Eight of these blades lie side by side in a potato cutter's grid and cross eight others at right angles, at 9.5 mm pitch both ways; that makes 12,000 a year. The other set is 0.8 mm thick and 10 mm deep, with notches 1 mm wide and 4.6 mm deep in its backs, and all edges must finish level. Each end is held fast for 3.5 mm beyond an 85 mm window. With dull edges a 60 mm potato presses with 900 N, of which one blade may carry an eighth. Raw potato and daily washing by hand must not rust it.

Strip in 420 stainless hardens enough to keep an edge and resists washing. The blade is 92 × 10 × 0.8 mm, stamped, hardened, then ground to a bevel of 7 degrees each side, so that hardening can't spoil the edge.

The other set is notched from the back, so this one is notched from the edge: eight slots, 1 mm wide and 5.7 mm deep. Together the notches make 10.3 mm against a 10 mm blade, so the edges can come level before the roots touch.

Only 4.3 mm of metal is left under each notch, and that governs strength. An eighth of 900 N, spread over 60 mm between held ends, gives about 0.53 N·m at the middle notches. Over 2.47 mm³ this is 215 MPa nominal. The notch corners are rounded to 0.4 mm, because hard steel cracks from sharp ones. A proof load should still confirm it.

The part in FreeCAD (millimetres):

```python
"""Cross blade."""

from math import radians, tan

import FreeCAD as App
import Part
from FreeCAD import Vector

PITCH = 9.5
BLADE_COUNT = 8
BLADE_PLACES = [PITCH * (k - (BLADE_COUNT - 1) / 2) for k in range(BLADE_COUNT)]
BLADE_T, BLADE_H, BLADE_BEVEL = 0.8, 10, 7
BLADE_L = 92  # the ends are cast into the frame, and the grid is exchanged as one spare
NOTCH_W = 1
NOTCH_R = 0.4
CROSS_NOTCH = 5.7


def blade_strip():
    """A blade in the flat, with its edge toward +y."""
    bevel = BLADE_T / 2 / tan(radians(BLADE_BEVEL))
    x = -BLADE_L / 2
    profile = Part.makePolygon([
        Vector(x, 0, -BLADE_T / 2),
        Vector(x, BLADE_H - bevel, -BLADE_T / 2),
        Vector(x, BLADE_H, 0),
        Vector(x, BLADE_H - bevel, BLADE_T / 2),
        Vector(x, 0, BLADE_T / 2),
        Vector(x, 0, -BLADE_T / 2),
    ])
    return Part.Face(profile).extrude(Vector(BLADE_L, 0, 0))


notch = CROSS_NOTCH
mouth = BLADE_H

cutter = Part.makeBox(NOTCH_W, 2 * notch, 2 * BLADE_T,
                      Vector(-NOTCH_W / 2, mouth - notch, -BLADE_T))
upright = [e for e in cutter.Edges if abs(e.tangentAt(e.FirstParameter).z) > 0.9]
cutter = cutter.makeFillet(NOTCH_R, upright)

notches = [cutter.translated(Vector(x, 0, 0)) for x in BLADE_PLACES]

result = blade_strip().cut(notches)
Part.show(result)
```
